- Job: the middle of a 200 W servo motor's frame. It holds the stator, carries off its heat and joins two end castings 80 mm apart.
- Datum: front end face and shaft axis; y up.
- Stator stack: 70.1 mm steel, from 21 to 61 mm, put in from the rear. A radial M3 screw at 41 mm, from below, locks it.
- End castings: spigots 68.94 mm (front) and 70.44 mm (rear), 3 mm high.
- Four M4 tie screws run through at (-20.5, 35) and its quarter turns.
- 2 mm dowels: front (9, -37.2), 1.5 mm proud of the casting; rear (-9, -37.2), held here.
- M5 mounting screws on a 90 mm circle, at 45°, are reached from behind.
- Top: cable plate with two M3 screws 16.5 mm apart at 68 mm, earthed here; leads enter at 72.5 mm.
- Side: G1/8 air port at 10.5 mm.
- Torque 1.91 N m; dusty air; room 90 mm square about the axis.
- 400 a year.

Nearly everything here runs along the axis, so I extrude it in 6063-T6: 400 x 0.08 = 32 m of profile a year, with the cooling grooves free of machining.

The section is 80 mm across. Corner notches with a 9 mm radius give the mounting screws and their key a way in. Grooves 4 and 6 mm deep add surface and leave about 3 mm of wall. The tie holes, 4.5 mm, sit in the wide rib of each face, 3 mm from the bore.

The bore steps from 69 to 70 to 70.5 mm. The stack passes the rear register freely, is gripped by 0.1 mm over its 40 mm, and stops on the 69 mm step.

The front dowel enters a radial slot, 3 x 2.1 mm, so the spigot centres and the dowel only clocks. The profile is anodised before machining. End faces and the two 7 mm spot faces under the cable plate's screws are then bare and conduct to earth.

The model, in build123d:

```python
"""Stator housing, about its z axis, with the front end face at z = 0.
Places named _X are counted from the motor's mounting face, 10 mm in front of that end face."""

from functools import cache
from build123d import *

LEAD = 0.5  # lead-in of spigots, bores and shaft ends
CLEAR = {2.5: 2.9, 3: 3.4, 4: 4.5}
DOWEL_D = 2
DOWEL_DEPTH = 4.5
DOWEL_PILOT = 1.9
DOWEL_SLOT, DOWEL_LEAD = (3, 2.1, 2), 0.3  # along the radius, across it and deep: the spigot centres, the dowel only clocks
FRAME = 80
AXIS = FRAME / 2
FLANGE_T = 10
HOUSING_L = 80
HOUSING_X = FLANGE_T
FACE_HALF, NOTCH_R = 24.5, 9
GROOVES = [(22.2, 18.8, 6), (16.3, 13, 4), (-13, -16.3, 4)]  # from, to and depth, across each face
RIB_R = 0.8
TIE_SPOT = (-20.5, 35)
FRONT_REGISTER = 69
REAR_REGISTER = 70.5
FLANGE_DOWEL, HOUSING_DOWEL = (9, -37.2), (-9, -37.2)
POWER_X = 78
LEAD_X, LEAD_HOLE = 82.5, 9  # behind the end of the power cable's sheath
EARTH_SEAT_D = 7  # bare spot faces under the cable clamp, for the earth bond
AIR_X = 20.5
AIR_THREAD = 9.728
STATOR_D = 70
STACK_X = 31
LAMINATIONS = 80
LAMINATION_T = 0.5
STACK_L = LAMINATIONS * LAMINATION_T
LOCK_ANGLE = 270
LOCK_X = STACK_X + STACK_L / 2
PLATE_SCREWS = 16.5
LOCK_WASHER = (3.2, 6, 0.4)


def four_ways(corners):
    """The corners, and the same turned by one, two and three quarters."""
    turns = [(1, 0), (0, 1), (-1, 0), (0, -1)]
    return [(x * c - y * s, x * s + y * c, *ease) for c, s in turns for x, y, *ease in corners]


def outline(corners, plane=Plane.XY):
    """A polygon; a corner's third number is a chamfer, or a radius if it is negative."""
    with BuildSketch(plane) as sketch:
        Polygon(*[corner[:2] for corner in corners], align=None)
        for x, y, *ease in corners:
            if ease:
                corner = sketch.vertices().sort_by_distance((x, y, 0))[0]
                chamfer(corner, ease[0]) if ease[0] > 0 else fillet(corner, -ease[0])
    return sketch.sketch


def section(turned):
    """The half section of a turned outline."""
    return outline([(d / 2, *rest) for d, *rest in turned], Plane.XZ)


@cache
def hole(d, depth, pilot=0.0, beyond=0.0):
    """The room of a hole from z = 0 down; with a pilot, that drill goes further and leaves its point."""
    floor = [(pilot, -depth), (pilot, -depth - beyond), (0, -depth - beyond - 0.3 * pilot)] if pilot else [(0, -depth)]
    with BuildPart() as room:
        revolve(section([(0, 0), (d, 0), (d, -depth), *floor]), Axis.Z)
    return room.part


def dowel_hole():
    return hole(DOWEL_D, DOWEL_DEPTH, DOWEL_PILOT, 0.7)


def dowel_slot(spot):
    """The room for a dowel's free end, in the face at z = 0."""
    length, width, depth = DOWEL_SLOT
    with BuildPart() as room:
        with BuildSketch(Plane((*spot, 0), x_dir=(*spot, 0), z_dir=(0, 0, 1))):
            SlotOverall(length, width)
        extrude(amount=depth)
        with BuildSketch(Plane((*spot, 0), x_dir=(*spot, 0), z_dir=(0, 0, 1))):
            SlotOverall(length + 2 * DOWEL_LEAD, width + 2 * DOWEL_LEAD)
        extrude(amount=DOWEL_LEAD, taper=45)
    return room.part


def down(places, z):
    """Where holes go in from above."""
    return [Location((x, y, z)) for x, y in places]


def inward(radius, angle, z, aside=0.0):
    """Where a hole goes in toward the axis."""
    return Rot(0, 0, angle) * Location((radius, aside, z), (0, 90, 0))


TIE_SPOTS = four_ways([TIE_SPOT])
PLATE_SIDES = (PLATE_SCREWS / 2, -PLATE_SCREWS / 2)
HOUSING_SECTION = four_ways([
    (AXIS, FACE_HALF, -RIB_R), (FACE_HALF, FACE_HALF, -NOTCH_R), (FACE_HALF, AXIS, -RIB_R),
    *[(x, AXIS - sunk, -RIB_R) for a, b, depth in GROOVES for x, sunk in ((a, 0), (a, depth), (b, depth), (b, 0))]])
STACK_Z = STACK_X - HOUSING_X
HOUSING_BORE = [(REAR_REGISTER + 2 * LEAD, HOUSING_L), (REAR_REGISTER, HOUSING_L - LEAD), (REAR_REGISTER, STACK_Z + STACK_L + 1),
                (STATOR_D, STACK_Z + STACK_L), (STATOR_D, STACK_Z), (FRONT_REGISTER, STACK_Z), (FRONT_REGISTER, LEAD), (FRONT_REGISTER + 2 * LEAD, 0)]

with BuildPart() as housing:
    extrude(outline(HOUSING_SECTION), HOUSING_L)
    with Locations(down(TIE_SPOTS, HOUSING_L)):
        add(hole(CLEAR[4], HOUSING_L), mode=Mode.SUBTRACT)
    revolve(section([(0, HOUSING_L), *HOUSING_BORE, (0, 0)]), Axis.Z, mode=Mode.SUBTRACT)
    with Locations(inward(AXIS, 90, LEAD_X - HOUSING_X)):
        add(hole(LEAD_HOLE, 8), mode=Mode.SUBTRACT)
    with Locations([inward(AXIS, 90, POWER_X - HOUSING_X, side) for side in PLATE_SIDES]):
        add([hole(3, 8), hole(EARTH_SEAT_D, LOCK_WASHER[2])], mode=Mode.SUBTRACT)
    with Locations(inward(AXIS, 0, AIR_X - HOUSING_X)):
        add(hole(AIR_THREAD, 8), mode=Mode.SUBTRACT)
    with Locations(inward(AXIS, LOCK_ANGLE, LOCK_X - HOUSING_X)):
        add(hole(3, 8), mode=Mode.SUBTRACT)
    add(dowel_slot(FLANGE_DOWEL), mode=Mode.SUBTRACT)
    with Locations(down([HOUSING_DOWEL], HOUSING_L)):
        add(dowel_hole(), mode=Mode.SUBTRACT)

result = housing.part
```
